- Takes the thread of a levelling foot at the lower end of a cart's leg.
- The leg is a steel angle, 76 x 76 x 4.76 mm, with an inside bend radius of 4.76 mm. The block sits inside it, level with its lower end.
- The levelling foot has an M16 stem, 34 mm from both outer faces of the leg. A lock nut, 24 mm across flats, tightens upward against the block.
- Worst load: 4.8 kN upward on the stem, when the loaded cart rocks onto two diagonal feet.
- The leg is powder-coated once the block is in place.
- Needed: 800 a year.

The stem stands 29 mm from the leg's inner faces, so the block must carry a moment as well as a thrust. I cut it from 19 mm mild steel plate, which welds straight to the leg.

The thickness does two jobs. It gives the M16 thread 1.2 diameters of engagement. It also sets the welds along the block's upper and lower edges 19 mm apart: half the load on each face, 2.4 kN x 29 mm, becomes a couple of 3.7 kN. Over 49 mm of weld with a 3 mm throat, that is about 25 MPa.

The two lower edges that lie against the leg are bevelled 4 mm x 45°, and the groove is welded full. The load pulls this lower weld open, and block and leg end level there: square edges would leave no corner for a fillet and no groove for the 3 mm throat. The bevel's 4 mm allow for 1 mm at the root that doesn't fuse.

The block is 56 mm square, so the lock nut bears on it all round. The corner toward the leg's bend is cut off by 7 mm; a sharp corner would foul the bend and hold the block off both faces. The opposite corner has a 12 mm radius.

The part in CadQuery (millimetres):

```python
"""Foot block."""

import cadquery as cq

LEG_T = 4.76
FOOT_BLOCK = (56, 19.05)
FOOT_IN = 34  # levelling foot, from the leg's faces
WELD_BEVEL = 4  # at 45 degrees, on the lower edges against the leg


def foot_block_outline():
    far = LEG_T + FOOT_BLOCK[0]
    return [(LEG_T + 7, LEG_T), (far, LEG_T), (far, far), (LEG_T, far), (LEG_T, LEG_T + 7)]


part = (
    cq.Workplane("XY")
    .polyline(foot_block_outline())
    .close()
    .extrude(FOOT_BLOCK[1])
    .edges("|Z")
    .edges(">XY")
    .fillet(12)
    .faces(">Z")
    .workplane(origin=(FOOT_IN, FOOT_IN, 0))
    .hole(16)
)

for face in ("XZ", "YZ"):  # the bevels cross at the cut-off corner
    bevel = (
        cq.Workplane(face)
        .polyline([(LEG_T, 0), (LEG_T + WELD_BEVEL, 0), (LEG_T, WELD_BEVEL)])
        .close()
        .extrude(2 * FOOT_BLOCK[0], both=True)
    )
    part = part.cut(bevel)

result = part
```
